The front bearing of a small rotary actuator needs a removable holder, since the shaft with its gear goes in through the same opening. Heights count outward from the floor of the housing's recess.

- Recess: 38.6 × 25.6 mm with round ends, 2.8 deep up to the mounting face; nothing but the register may stand above that face
- Opening in the floor: 22 mm, with a lead-in of 0.3 mm
- Two M3 threads, 30 mm apart, for countersunk screws
- Bearing: 19 mm outside, 6 wide, inner face at −2.2; it is already tight on the shaft, so the holder slides over it
- Shaft 8 mm; it needs 0.1 to 0.2 mm of end play
- Customer's register: 22 mm across, 3 mm above the mounting face
- Loads: 800 N across the bearing, 29 N outward
- 10,000 a year

Flange, register and bearing pocket make a small thin-walled shape, which suits die casting in zinc at this number. Spigot, flange face and bearing seat are then turned in one chucking, so the bearing runs true to the housing.

The spigot is 21.97 mm across and 2.2 long. Less the lead-ins, 1.6 mm of that bears, so under 800 N it presses on the housing with 800 / (22 × 1.6) = 23 MPa. The seat is 19.01 mm, so it slides over the bearing, and 6.15 mm deep, which gives the shaft 0.15 mm of end play. A relief of 16 mm keeps the shoulder off the inner ring.

The flange is 38 × 25 mm with 2 degrees of draft. At 2.5 mm thick it stays 0.3 below the mounting face. The register rises 3.3 mm from it and so stands 3 mm proud. It also houses the outer part of the bearing, with a wall of 1.5 mm round the seat. A 9 mm hole passes the shaft.

The model, in build123d:

```python
"""Bearing retainer. The flange's underside lies on z = 0, the spigot below it."""

from build123d import *

CLEARANCE_HOLE = {2.5: 2.9, 3: 3.4, 4: 4.5}
LEAD_IN = 0.3
SIDE = 41
SHAFT_HOLE = 9
FRONT_BEARING_D = 19
FRONT_BEARING_W = 6
FRONT_SEAT_D = FRONT_BEARING_D + 0.01  # 19 H7, sliding
END_PLAY = 0.15  # behind the front outer ring
FRONT_RELIEF_D = 16
RELIEF_DEPTH = 0.3
FRONT_BEARING_Y = 15.5
FLANGE_L, FLANGE_W, FLANGE_T = 38, 25, 2.5
FLANGE_DRAFT = 2
RECESS_DEPTH = FLANGE_T + 0.3  # the cast flange stays under the mounting face
FLANGE_Y = SIDE / 2 - RECESS_DEPTH
OPENING_D = 22  # in the floor of the housing's recess
RETAINER_SPIGOT_D, RETAINER_SPIGOT_L = OPENING_D - 0.03, FLANGE_Y - FRONT_BEARING_Y
FRONT_SEAT_L = FRONT_BEARING_W + END_PLAY
CENTRING_D, CENTRING_H = 22, 3.3
RETAINER_M = 3
RETAINER_SCREW_SPACING = 30
COUNTERSINK_D = 6.8  # ISO 10642
UP = (Align.CENTER, Align.CENTER, Align.MIN)
DOWN = (Align.CENTER, Align.CENTER, Align.MAX)

seat = FRONT_SEAT_L - RETAINER_SPIGOT_L
with BuildPart() as retainer:
    with BuildSketch():
        SlotOverall(FLANGE_L, FLANGE_W, rotation=90)
    extrude(amount=FLANGE_T, taper=FLANGE_DRAFT)
    Cylinder(CENTRING_D / 2, FLANGE_T + CENTRING_H, align=UP)
    Cylinder(RETAINER_SPIGOT_D / 2, RETAINER_SPIGOT_L, align=DOWN)
    with Locations((0, 0, seat)):
        Cylinder(FRONT_SEAT_D / 2, FRONT_SEAT_L, align=DOWN, mode=Mode.SUBTRACT)
        Cylinder(FRONT_RELIEF_D / 2, RELIEF_DEPTH, align=UP, mode=Mode.SUBTRACT)
    rims = retainer.edges().filter_by(GeomType.CIRCLE).group_by(Axis.Z)
    chamfer(rims[0] + rims[-1], LEAD_IN)
    Hole(SHAFT_HOLE / 2)
    with Locations((0, 0, FLANGE_T)):
        with GridLocations(0, RETAINER_SCREW_SPACING, 1, 2):
            CounterSinkHole(CLEARANCE_HOLE[RETAINER_M] / 2, COUNTERSINK_D / 2, counter_sink_angle=90)

result = retainer.part
```
